Job: drive one tool spindle of a four-spindle grinding head from an idler gear.

Heights start at the spindle's 50 mm shoulder, on which the part rests.
- Spindle seat: 42 mm across, with a 12 × 8 × 28 key centred at 17 mm.
- A 6208 bearing's inner ring sits at 36 mm and must be held off the shoulder by this part. Its outer ring begins at 68 mm diameter.
- A standing boss of the lid, about 105 mm across, surrounds that bearing and ends at the same height.
- Idler: 41 teeth, module 3, 20°, 130.5 mm away, teeth from −3 to 33 mm.
- The spindle turns 41 times for 46 turns of the idler.
- All four spindles are geared together at both ends, so key and teeth must stand alike on every piece.
- Torque 30 N m, 44 N m at peak, with shocks; oil bath.

Yearly need: 800.

The ratio and the centre distance call for 46 teeth of module 3, 144 mm over the tips. I turn the blank from 16MnCr5, broach and hob it soft, case harden it and grind the bore to 42 mm.

The teeth are 30 mm wide and end 6 mm below the lid's boss. The teeth themselves stand outside the boss, but a body of the full 36 mm inside them would rub on it. A narrow hub, 54 mm across, carries on to 36 mm and supports the bearing's inner ring, well inside the outer one. The gear is thus trapped between shoulder and bearing and needs no fastener.

The keyway runs through, 3.3 mm deep, in line with the middle of a tooth. That makes all four pieces time alike. At 44 N m the key's straight 16 mm presses with 2,100 / (16 × 3) = 44 MPa, which leaves room for shocks.

The model, in build123d:

```python
"""Spindle gear."""

import math
from build123d import *

KEYWAY = {5: (5, 3, 2.3), 8: (7, 4, 3.3), 10: (8, 5, 3.3), 12: (8, 5, 3.3)}  # DIN 6885, by width: height, depth in shaft, depth in hub
GEAR_MODULE = 3
SPINDLE_TEETH = 46
PRESSURE_ANGLE = 20
BACKLASH = 0.12
GEAR_Z = 138
TOP_BEARING_Z = 174
GEAR_W = 30
GEAR_BORE = 42
GEAR_HUB = 54
SPINDLE_GEAR = [(GEAR_BORE, 0, 1), (GEAR_MODULE * (SPINDLE_TEETH + 2), 0), (GEAR_MODULE * (SPINDLE_TEETH + 2), GEAR_W), (GEAR_HUB, GEAR_W), (GEAR_HUB, TOP_BEARING_Z - GEAR_Z, 0.5), (GEAR_BORE, TOP_BEARING_Z - GEAR_Z, 0.5)]
Z = Vector(0, 0, 1)


def polar(r, angle):
    return r * math.cos(math.radians(angle)), r * math.sin(math.radians(angle))


def broken(corners):
    """A half section's corners as (diameter, z), with its chamfers cut."""
    points = []
    for k, (d, z, *cut) in enumerate(corners):
        for d2, z2, *_ in (corners[k - 1], corners[(k + 1) % len(corners)]) if cut else ():
            share = cut[0] / math.hypot((d2 - d) / 2, z2 - z)
            points.append((d + (d2 - d) * share, z + (z2 - z) * share))
        points += [] if cut else [(d, z)]
    return points


def half_section(corners):
    with BuildSketch(Plane.XZ) as section:
        Polygon(*[(d / 2, z) for d, z in broken(corners)], align=None)
    return section.sketch


def tooth_angle(module, teeth, r, backlash):
    """Half the angle that an involute tooth spans at the radius r."""
    involute = lambda a: math.tan(a) - a
    base = module * teeth / 2 * math.cos(math.radians(PRESSURE_ANGLE))
    return math.degrees((math.pi * module / 2 - backlash) / (module * teeth) + involute(math.radians(PRESSURE_ANGLE)) - involute(math.acos(min(1, base / r))))


def gear_gaps(module, teeth, z, backlash=BACKLASH):
    """What the hob takes from a blank; a tooth stands on +x."""
    tip, root = module * (teeth / 2 + 1), module * (teeth / 2 - 1.25)
    start = max(root, module * teeth / 2 * math.cos(math.radians(PRESSURE_ANGLE)))
    flank = lambda r, side: polar(r, side * (180 / teeth - tooth_angle(module, teeth, r, backlash)))
    with BuildSketch() as gap:
        with BuildLine():
            for side in (-1, 1):
                ThreePointArc(flank(start, side), flank(start + 0.45 * (tip - start), side), flank(tip + 0.2, side))
            Polyline(*[flank(r, side) for r, side in dict.fromkeys([(start, -1), (root, -1), (root, 1), (start, 1)])])
            Polyline(flank(tip + 0.2, -1), (tip + 2, 0), flank(tip + 0.2, 1))
        make_face()
    return [Pos(0, 0, z) * Rot(0, 0, 360 * (k + 0.5) / teeth) * gap.face() for k in range(teeth)]


def block(x0, x1, y0, y1, z0, z1, mode=Mode.ADD):
    with Locations(((x0 + x1) / 2, (y0 + y1) / 2, (z0 + z1) / 2)):
        Box(abs(x1 - x0), abs(y1 - y0), abs(z1 - z0), mode=mode)


def hub_keyway(width, bore, z0, z1):
    block(0, bore / 2 + KEYWAY[width][2], -width / 2, width / 2, z0, z1, Mode.SUBTRACT)


with BuildPart() as gear:
    revolve(half_section(SPINDLE_GEAR), Axis.Z)
    extrude(gear_gaps(GEAR_MODULE, SPINDLE_TEETH, 0), amount=GEAR_W, dir=Z, mode=Mode.SUBTRACT)
    hub_keyway(12, GEAR_BORE, 0, TOP_BEARING_Z - GEAR_Z)

result = gear.part
```
